The operator feeds 6 mm rubber rope by hand into the top of a handheld extruder while its screw is turning. I'd like you to design the mouth that the rope goes through. We build 1,200 extruders a year, with one mouth each.

Heights are from the screw's axis. The screw's flight reaches 7.45 mm. Above it the barrel has a feed slot 25 mm long and 9 mm wide, in a flat 18.6 mm wide at a height of 23.2 mm. The flat runs from 18.5 mm behind the slot's middle to the barrel's front end.

A steel sheet guard, 57 mm outside and 1.21 mm thick, surrounds the barrel and carries the mouth. The two slide on together from the front, over the flat.

The rope must not catch on any ledge, and a fingertip must not reach the flight (ISO 13857). The guard may get as hot as 110 °C.

A fingertip has to stay out where a 6 mm rope goes in, so the throat is a slot 24 × 8 mm. ISO 13857 asks for 20 mm of distance behind a slot that wide. This one narrows to 8 mm at 34.5 mm above the axis, 27 mm from the flight.

It is 1 mm shorter and narrower than the barrel's slot, so the rope meets no ledge on its way down. Above it a funnel with sides at 30° opens to 29.6 × 13.6 mm and leaves a rim of 1.2 mm.

The body is 32 × 16 mm with round ends. On the flat that leaves 1.3 mm at each side, and its foot stops 0.3 mm above, so it slides on freely. The wall beside the throat is 4 mm, enough to weld to the thin guard.

I cut the outline by laser from S235 plate, 15.88 mm thick, and mill throat and funnel. The steel welds well to the guard, and both are powder coated together.

CAD program (build123d, mm):

```python
"""Feed mouth. Its origin is the middle of its foot, 23.5 above the screw's axis."""

from build123d import *

MOUTH_L, MOUTH_W, MOUTH_H, MOUTH_WALL = 32, 16, 15.88, 1.2
THROAT_L, THROAT_W, THROAT_SLANT = 24, 8, 30  # 8 wide at 27 from the flight keeps a fingertip out (ISO 13857)

with BuildPart() as mouth:
    with BuildSketch():
        SlotOverall(MOUTH_L, MOUTH_W)
        SlotOverall(THROAT_L, THROAT_W, mode=Mode.SUBTRACT)
    extrude(amount=MOUTH_H)
    with BuildSketch(Plane.XY.offset(MOUTH_H)):  # funnel
        SlotOverall(MOUTH_L - 2 * MOUTH_WALL, MOUTH_W - 2 * MOUTH_WALL)
    extrude(amount=-MOUTH_H / 2, taper=THROAT_SLANT, mode=Mode.SUBTRACT)

result = mouth.part
```
